Four lines run side by side in a free loop to a moving carriage, which reverses several times for each of 100 wafers an hour. A clamp at either end holds them, as an upper and a lower piece: 1,200 pieces a year.

- Lines, measured across from the clamp's middle: tube 4 mm at -9, lead 2.6 at -3.5, cable 4.8 at 2, cable 4.3 at 8.5.
- They must neither slip nor be crushed, and the tube must stay open.
- They leave both faces on a bend of about 40 mm radius, up or down, and must not bend over an edge.
- Two M3 screws at ±14.5 go down into a flat seat, 18 mm along the lines and 40 across.
- Lines are laid in from above with their plugs on.
- Clean air: no abrasion dust.

If upper and lower piece are the same part, there is one thing to make, and no upper to mistake for a lower. Turning one over about its long axis keeps every groove opposite its partner, so each piece is 36 x 12 x 5 mm with symmetrical grooves.

Put on end for end, a piece still fits the screws, but its grooves miss their partners by up to 1.5 mm and its lands crush the lines. So both corners at the tube's end have a 3 mm bevel: when the clamp is right, the bevels of the two pieces lie over each other, on the tube's side.

The grooves are round, 4, 3, 5 and 5 mm wide. In the middle each pair closes to 0.4 mm less than its line, a squeeze that grips without closing the tube. From there the floors fall away on a 40 mm radius, the loop's own. At the faces, 6 mm out, each floor is 0.45 mm deeper, so the line is free by 0.5 mm and meets no edge.

Acetal is slippery and kind to jackets. I mill it from plate, with ball mills of the grooves' own size, and tumble it. Plain 3.4 mm holes pass the screws.

The part in build123d (millimetres):

```python
"""Cable clamp. Half a clamp: two alike close round the lines. Origin in the middle of the parting face."""

import math
from build123d import *

DOWN = (0, 0, -1)
RIGHT = (1, 0, 0)
SIDES = (1, -1)


def span(size, middle=0):
    return middle - size / 2, middle + size / 2


def beside(at, way, distance):
    return tuple(a + distance * w for a, w in zip(at, way))


def on_z(z, points):
    return [(x, y, z) for x, y in points]


CLEAR = {2: 2.4, 2.5: 2.9, 3: 3.4, 4: 4.5, 5: 5.5, 6: 6.6}
LINE_TUBE = 4
LOOP_D = {"vacuum": LINE_TUBE, "earth": 2.6, "power": 4.8, "encoder": 4.3}  # the lines to the carriage, from left to right
LOOP_X = {"vacuum": -9, "earth": -3.5, "power": 2, "encoder": 8.5}
GROOVE_D, CLAMP_NIP = {name: math.ceil(d) for name, d in LOOP_D.items()}, 0.4  # a clamp's two halves squeeze each line so much in the middle
GROOVE_R = 40  # and open toward both faces on the loop's own radius, so that no line bends over an edge
GROOVE_FLOORS = {name: (LOOP_X[name], 0, (CLAMP_NIP - d) / 2) for name, d in LOOP_D.items()}
CLAMP_L, CLAMP_W, CLAMP_H, CLAMP_SCREWS = 36, 12, 5, [(s * 14.5, 0) for s in SIDES]
CLAMP_BEVEL = 3  # marks the tube's end: put on end for end, a half would crush the lines


def seat(at, out, x_dir=None):
    """The place of a part whose own z axis points along out."""
    return Plane(origin=at, z_dir=out, x_dir=x_dir).location


def block(x, y, z, mode=Mode.ADD):
    with Locations((min(x), min(y), min(z))):
        Box(abs(x[1] - x[0]), abs(y[1] - y[0]), abs(z[1] - z[0]), align=Align.MIN, mode=mode)


def boss(points, along, d, length, mode=Mode.ADD):
    with Locations(*[seat(p, along) for p in points]):
        Cylinder(d / 2, length, align=(Align.CENTER, Align.CENTER, Align.MIN), mode=mode)


def bore(points, along, d, depth):
    """Through holes, or flat-bottomed ones."""
    boss(points, along, d, depth, Mode.SUBTRACT)


with BuildPart() as clamp:
    block(span(CLAMP_L), span(CLAMP_W), (-CLAMP_H, 0))
    chamfer(clamp.edges().filter_by(Axis.Z).group_by(Axis.X)[0], CLAMP_BEVEL)
    for name, d in GROOVE_D.items():
        with Locations(seat(beside(GROOVE_FLOORS[name], DOWN, GROOVE_R), RIGHT, DOWN)):
            Torus(GROOVE_R + d / 2, d / 2, mode=Mode.SUBTRACT)
    bore(on_z(0, CLAMP_SCREWS), DOWN, CLEAR[3], CLAMP_H)

result = clamp.part
```
